A lifting lever needs a stub axle at each end of its shaft. The axle is fixed in the lever's end plate and turns in a bush on the chassis.

The datum is the plate's outer face. The plate is 20 mm thick, with a 25 H7 bore right through. Outside it, a PTFE-lined bush for a 25 mm journal begins at 3.1 mm and is 21.5 mm long; its flanged end faces the plate and takes side thrust.

The load at the middle of the bush is 7.4 kN in normal lifting, and 18 kN for a moment when the lift runs onto its stop. The lever swings 39 degrees, slowly and many times a day, and gets no grease. Each machine has four, which makes 2,000 a year.

The bush needs a hard, smooth journal, so the pivot is turned from 16MnCr5, case-hardened and ground. One piece does three jobs: a press seat in the plate, a collar and a journal.

The seat is 0.04 mm over 25 and holds by its press fit alone. The collar, 32 mm across and 3 thick, stops the pressing at the right depth, and its outer side is the thrust face for the bush's flange. That leaves 0.1 mm of play. The journal is ground to 24.98 mm.

Grinding reliefs on both sides of the collar let the wheel run out. The one in the seat, 24.4 mm across, is the weakest section: 18,000 x 15.9/1,433 = 200 MPa, well inside this steel's strength. The journal's relief and end chamfer leave it 18.6 mm of the bush to bear on, and the pressure there is 18,000/(25 x 18.6) = 39 MPa.

The model, in build123d:

```python
"""Lever pivot."""

from build123d import *

PLATE = 20
PIN = 25
BUSH_FLANGE = 1.5
SEAT_PLAY = 0.1
SEAT_STEP = PLATE + BUSH_FLANGE + SEAT_PLAY
PIN_RUN, PRESS = PIN - 0.02, 0.04  # journals are f7; seats are s6 in H7
PIN_HEAD = (32, 4)
PIN_RELIEF = (2, 0.3)
COLLAR = 3  # a pivot is pressed in up to its collar, which is its thrust face too
SEAT_STEPS = (-SEAT_STEP, SEAT_STEP + COLLAR)  # the second runs from the plate's outer face to the far end of the bush; the first isn't used here


def turned(points):
    """A solid of revolution about Z through (radius, z) points."""
    with BuildPart() as part:
        with BuildSketch(Plane.XZ):
            Polygon(*points, align=None)
        revolve(axis=Axis.Z)
    return part.part


def relief(diameter, shoulder, way):
    """The points of a grinding relief, from a shoulder along the pin."""
    r, end = diameter / 2, shoulder + way * PIN_RELIEF[0]
    return [(r - PIN_RELIEF[1], shoulder), (r - PIN_RELIEF[1], end), (r, end)][::way]


PIVOT_END = PLATE + SEAT_STEPS[1]


def pivot_pin(*lead):
    """Its press seat starts at z = 0; collar and journal follow."""
    collar, run = PIN_HEAD[0] / 2, PIN_RUN / 2
    return turned([*lead, *relief(PIN + PRESS, PLATE, -1), (collar, PLATE), (collar, PLATE + COLLAR), *relief(PIN_RUN, PLATE + COLLAR, 1), (run, PIVOT_END - 1), (run - 1, PIVOT_END), (0, PIVOT_END)])


seat = (PIN + PRESS) / 2

result = pivot_pin((0, 0), (seat - 1, 0), (seat, 1))
```
